We need a mount for a worm gear motor that drives a large ring gear through a pinion. Datum: the shaft's axis at the motor's front face.

The face has four M4 threads at x -35 and 13, 15 mm above and below the shaft, and a 13 mm bush 1 mm high. The pinion is 46.5 mm across and its teeth sit 5 to 21 mm in front of the face; its hub, 15 mm across, starts at 3 mm. The ring gear comes down on it from above, from 6 mm in front of the face.

The plastic floor offers three screw bosses for 3.5 mm screws, their tops 29.2 mm below the shaft: at x -36 and 30, 11.5 mm in front of the face, and at x -3, 27.5 mm in front.

The teeth push with up to 106 N sideways one way; the other way with 84 N sideways and 65 N downward. Motor and pinion should come out together for service. Damp, dusty surroundings; 30,000 a year.

An angle of sheet steel does this: an upright behind the pinion and a foot beneath it. At 30,000 a year a progressive die pierces, trims and bends it in one pass. Galvanised DX51D of 1.52 mm needs no coating afterwards.

The sideways force is parallel to the upright, where a plate 79 mm wide is stiff. The 65 N acts about 12 mm in front of it and bends it: 790 N mm over 27 mm³, at the motor's lower holes, is 29 MPa.

At the mesh, some 48 mm above the bosses, 106 N tips the bracket with 5.1 N m. The outer screws are 66 mm apart, so the pulled one sees about 77 N. They stand beside the pinion and the third in front of it, so a driver reaches all three with the pinion in place. The bush passes through a 14 mm hole, and the motor's holes are 4.4 mm. Outer corners are rounded to 3 mm.

The part in CadQuery (millimetres):

```python
"""Motor bracket.

The origin lies straight below the shaft's axis, level with the bosses' tops (z = 0) and on the upright's front (y = 0).
The shaft is at z = 29.2 and the motor's face at y = -1.52; +y points to the pinion.
"""

from math import cos, radians
import cadquery as cq

SCREW_HOLE_D = 3.9
AXIS_Z = 257  # the ring gear's axis; this, PINION_Z and BRACKET_Z are heights above the ground, not above the bosses
MODULE = 2.5
GEAR_TEETH = 160
PINION_TEETH = 16
PINION_ANGLE, MESH_PLAY = 18, 0.4  # degrees from the ring gear's lowest point; the play takes that gear's run-out
CENTRES = MODULE * (GEAR_TEETH + PINION_TEETH) / 2 + MESH_PLAY
PINION_Z = AXIS_Z - CENTRES * cos(radians(PINION_ANGLE))
BUSH_D = 13
MOTOR_HOLES = [(x, y) for x in (-35, 13) for y in (-15, 15)]
MOTOR_HOLE_D = 4.4
BRACKET_T, BRACKET_BEND, BRACKET_Z = 1.52, 1.5, 18.2
BRACKET_X, BRACKET_FOOT, BRACKET_HIGH, BRACKET_ROUND = (-43, 36), 32, 50, 3
BRACKET_HOLES = [(-36, 10), (30, 10), (-3, 26)]

# three screws free it, with motor and pinion on it
shaft, wide = PINION_Z - BRACKET_Z, BRACKET_X[1] - BRACKET_X[0]
bracket = (
    cq.Workplane("YZ", origin=(BRACKET_X[0], 0, 0))
    .moveTo(0, BRACKET_HIGH)
    .lineTo(0, BRACKET_T + BRACKET_BEND)
    .tangentArcPoint((BRACKET_BEND, BRACKET_T), relative=False)
    .lineTo(BRACKET_FOOT, BRACKET_T)
    .lineTo(BRACKET_FOOT, 0)
    .lineTo(BRACKET_BEND, 0)
    .tangentArcPoint((-BRACKET_T, BRACKET_T + BRACKET_BEND), relative=False)
    .lineTo(-BRACKET_T, BRACKET_HIGH)
    .close()
    .extrude(wide)
    .edges("(|Z and >Y) or (|Y and >Z)")
    .fillet(BRACKET_ROUND)
)
motor_holes = (
    cq.Workplane("XZ", origin=(0, 0, shaft))
    .circle(BUSH_D / 2 + 0.5)
    .pushPoints(MOTOR_HOLES)
    .circle(MOTOR_HOLE_D / 2)
    .extrude(BRACKET_T)
)
screw_holes = cq.Workplane("XY").pushPoints(BRACKET_HOLES).circle(SCREW_HOLE_D / 2).extrude(BRACKET_T)

result = bracket.cut(motor_holes).cut(screw_holes)
```
